Four push keys on a torque wrench's handle must each work a small switch on the circuit board below. Heights count from the board's top face, positions from the middle of the four keys, x toward the rear.

- Switches: at 5 mm either way in x and y, 1.6 high. Each closes after 0.15 of travel.
- Panel: its underside is at 4.0. Above each switch it has a hole of 6.4 mm, widening upward.
- Key tops: at 8.9, to be found by a gloved finger.
- Room on the board: 21 wide, and from x = -16 to +11.2, where screw bosses stand.
- Each key must return by itself and must not rest on its switch.
- Water and grease from wet hands should not pass the holes.
- Needed: 3,000 sets of four a year.

One silicone moulding can be key, return spring and seal at once, so all four keys are a single piece, pressed in a simple mould.

Each key is 6 mm across and hangs on a conical skirt about 0.5 mm thick. The skirt bends when the key is pushed and brings it back. The key's tip ends 1.95 mm above the board, 0.35 mm above its switch. The frame described below is squeezed from 4.15 to 4.0 mm, and takes the skirt's foot, about 2.4 mm up, down with it by 2.4 x 0.15 / 4.15 = 0.09 mm. That leaves 0.26 mm, more than the 0.1 mm or so by which moulded silicone varies, so the keys stay clear of their switches. A gap of 0.15 mm would leave only 0.06 mm, and some keys would rest on theirs. The switch closes after 0.41 mm in all: still short enough to feel direct.

A frame, 20.6 mm square at the top, surrounds the skirts. It stands 4.15 mm high in a gap of 4.0, so screwing the board to the panel squeezes it, and it seals round the holes. It also holds the keys in place, so they need no fastening.

With a flat underside, the frame would also shut in the air under each key. A push would press this air together, and if some leaked out, suction would hinder the key's return. So two grooves, 1 mm wide and 0.3 mm deep, run across the frame's underside, each through the hollows of two keys and out at both sides. They are deeper than the 0.15 mm by which the frame is squeezed, so they stay open; the seal against the panel, on the top, stays whole.

The keys' top edges are rounded to 1.2 mm.

The part in CadQuery (millimetres):

```python
"""Keypad. The origin lies on the handle's axis, at the front of its grip: the middle of the four keys is at x = 119, the board's top face at z = 10.6."""

from math import radians, tan
import cadquery as cq

KEYS_X = 119
KEY_PITCH = 10
KEY_D = 6
KEY_TOP = 19.5
GAP = 0.15
DRAFT = 1
UNDER = 14.6
BOARD_Z = 9
BOARD_T = 1.6
SWITCH_H, KEY_GAP, SKIRT_R, SKIRT_H, WEB = 1.6, 0.35, 4.2, 1.2, 0.5  # Omron B3U-1000P, which closes after 0.15 more; the frame's squeeze takes 0.09 of the gap
VENT_W, VENT_H = 1, 0.3
BOARD_TOP = BOARD_Z + BOARD_T


def pad(x, length, width, radius, start, end, draft=DRAFT):
    """A rounded rectangle at the height start, that widens toward end."""
    more = abs(end - start) * tan(radians(draft))
    narrow = cq.Sketch().rect(length, width).vertices().fillet(radius)
    wide = cq.Sketch().rect(length + 2 * more, width + 2 * more).vertices().fillet(radius + more)
    return (
        cq.Workplane("XY", origin=(x, 0, end))
        .placeSketch(wide, narrow.moved(cq.Location((0, 0, start - end))))
        .loft(ruled=True)
    )


KEYS = [(KEYS_X + i * KEY_PITCH / 2, j * KEY_PITCH / 2) for i in (-1, 1) for j in (-1, 1)]

r, tip, foot = KEY_D / 2, BOARD_TOP + SWITCH_H + KEY_GAP, UNDER - SKIRT_H

holes = (
    cq.Workplane("XY", origin=(0, 0, BOARD_TOP))
    .pushPoints(KEYS)
    .circle(SKIRT_R)
    .extrude(UNDER + 1 - BOARD_TOP, taper=-DRAFT / 2)
)

# grooves in the underside let the air under the keys in and out
vents = (
    cq.Workplane("XY", origin=(0, 0, BOARD_TOP))
    .pushPoints([(KEYS_X - KEY_PITCH / 2, 0), (KEYS_X + KEY_PITCH / 2, 0)])
    .rect(VENT_W, 3 * KEY_PITCH)
    .extrude(VENT_H)
)

# a conical skirt returns each key
key = (
    cq.Workplane("XZ")
    .polyline([
        (0, tip), (1.2, tip), (2, UNDER - WEB), (r - WEB / 2, UNDER - WEB), (SKIRT_R + WEB / 2, foot - 2 * WEB),
        (SKIRT_R + WEB / 2, foot), (SKIRT_R - WEB / 4, foot), (r, UNDER), (r - 0.1, KEY_TOP), (0, KEY_TOP),
    ])
    .close()
    .revolve(360, (0, 0, 0), (0, 1, 0))
    .edges(">Z")
    .fillet(1.2)
)

# squeezed against the panel, it seals the keys' holes
keypad = pad(KEYS_X, 2 * KEY_PITCH + 0.6, 2 * KEY_PITCH + 0.6, 4.5, UNDER + GAP, BOARD_TOP).cut(holes).cut(vents)
for x, y in KEYS:
    keypad = keypad.union(key.translate((x, y, 0)))

result = keypad
```
